At each arm tip of a drone, one motor sits above a hollow mount and one hangs below it. This part closes the mount from beneath and carries the lower motor. Take the rotor axis and the mount's mid-height as datum. The mount's underside is at 6 mm below; its room is 50 mm across and reaches 6 mm above, with a 14 mm wide channel toward the arm where connectors lie. On that side the mount's neck, 31 mm wide, begins 42 mm from the axis and reaches 17.5 mm below mid-height. The mount's sides are flat, 28 mm from the axis, and take M3 countersunk screws 10 mm long, 5 mm to either side of the axis and 1 mm above mid-height. The motor's 44 mm foot seats 14 mm below mid-height, with four M4 threads on a 36 mm circle at 45° to the arm; its three leads and their connector, 11.9 x 5.2 mm, pass 14.5 mm from the axis on the arm's side. The motor pushes up with about 47 N and twists with 1.6 N m. 400 a year, outdoors.

Thrust presses this part up against the mount, so the screws hold only the motor's weight and its twist. Side screws are therefore enough, and they leave the motor's face free.

It is milled from 6061-T6. A 2.5 mm plate follows the mount's outline, with a 50 mm round pad beneath it for the motor. A spigot of 49.9 mm rises 11 mm into the mount's room and centres the motor. The side screws thread into this spigot, with nearly 7 mm of metal for them.

A 35 mm square pocket leaves a 4 mm floor. The heads of the four M4 motor screws sit in it. A 13 x 6 mm slot in the floor lets the connector through, and a 14 mm gap in the spigot continues the mount's channel. The plate's lower edges are chamfered 0.8 mm.

The plate ends 41.7 mm from the axis, just short of the mount's neck. At 42 mm it would lie hard against the neck, while the spigot has only 0.05 mm of play a side: a plate cut slightly long would keep the spigot from entering. The 0.3 mm gap allows for 0.1 mm of error on each part.

CAD program (build123d, mm):

```python
"""Mount cover."""

from build123d import *

M4_CLEAR = 4.5
LEAD_IN = 0.5
SLEEVE = (31, 35, 6.9, 2)
NECK_START, NECK_GAP = -42, 0.3  # the plate ends short of the mount's neck, so that the spigot can enter
MOUNT_PLAN = [(35, 8), (30, 21), (10, 28), (-18, 28), (-39, SLEEVE[0] / 2), (NECK_START + NECK_GAP, SLEEVE[0] / 2)]
MOUNT_HALF, MOUNT_CORNER, MOUNT_BLEND, MOUNT_EDGE, COVER_T = 8.5, 3, 6.5, 0.8, 2.5
MOUNT_SPLIT = COVER_T - MOUNT_HALF
PAD_D, PAD_Z, PAD_T = 50, 14, 4
ROOM_D = 50
NEST = 35
NEST_R = 5
CHANNEL_W = 14
COVER_PLAY, COVER_SPIGOT = 0.1, 5
COVER_SCREWS, COVER_SCREW_Z = (-5, 5), 1
LEAD_X = -14.5
LEAD_SLOT = (13, 6)
MOTOR_PCD = 36
BOTTOM = (Align.CENTER, Align.CENTER, Align.MIN)
TOP = (Align.CENTER, Align.CENTER, Align.MAX)


def facing(point, direction):
    """A place whose z points along direction."""
    return Plane(origin=point, z_dir=direction).location


def mount_plan(z):
    with BuildSketch(Plane.XY.offset(z)) as plan:
        Polygon(*[(u, -v) for u, v in reversed(MOUNT_PLAN)], *MOUNT_PLAN, align=None)
        fillet(plan.vertices().group_by(Axis.X)[1], MOUNT_BLEND)
        fillet(plan.vertices().filter_by_position(Axis.X, MOUNT_PLAN[3][0], MOUNT_PLAN[0][0]), MOUNT_CORNER)
    return plan.sketch


def motor_holes(z):
    """Four M4 on the motor's 36 mm circle, and the slot for its leads."""
    with BuildSketch(Plane.XY.offset(z)) as holes:
        with PolarLocations(MOTOR_PCD / 2, 4, 45):
            Circle(M4_CLEAR / 2)
        with Locations((LEAD_X, 0)):
            SlotOverall(*LEAD_SLOT, rotation=90)
    return holes.sketch


SIDE_SCREWS = [facing((u, side * MOUNT_PLAN[2][1], COVER_SCREW_Z), (0, side, 0)) for side in (1, -1) for u in COVER_SCREWS]

with BuildPart() as cover:
    extrude(mount_plan(-MOUNT_HALF), amount=COVER_T)
    chamfer(cover.edges().group_by(Axis.Z)[0], MOUNT_EDGE)
    with Locations((0, 0, -PAD_Z)):
        Cylinder(PAD_D / 2, PAD_Z - MOUNT_HALF, align=BOTTOM)
    with Locations((0, 0, MOUNT_SPLIT)):  # spigot
        Cylinder((ROOM_D - COVER_PLAY) / 2, COVER_SPIGOT - MOUNT_SPLIT, align=BOTTOM)
    chamfer(cover.edges().sort_by(Axis.Z)[-1], LEAD_IN)
    with BuildSketch(Plane.XY.offset(PAD_T - PAD_Z)):
        RectangleRounded(NEST, NEST, NEST_R)
    extrude(amount=PAD_Z + COVER_SPIGOT, mode=Mode.SUBTRACT)
    with Locations((0, 0, MOUNT_SPLIT)):
        Box(ROOM_D / 2, CHANNEL_W, PAD_Z, align=(Align.MAX, Align.CENTER, Align.MIN), mode=Mode.SUBTRACT)
    extrude(motor_holes(-PAD_Z), amount=PAD_T, mode=Mode.SUBTRACT)
    with Locations(*SIDE_SCREWS):
        Cylinder(1.5, 12, align=TOP, mode=Mode.SUBTRACT)

result = cover.part
```
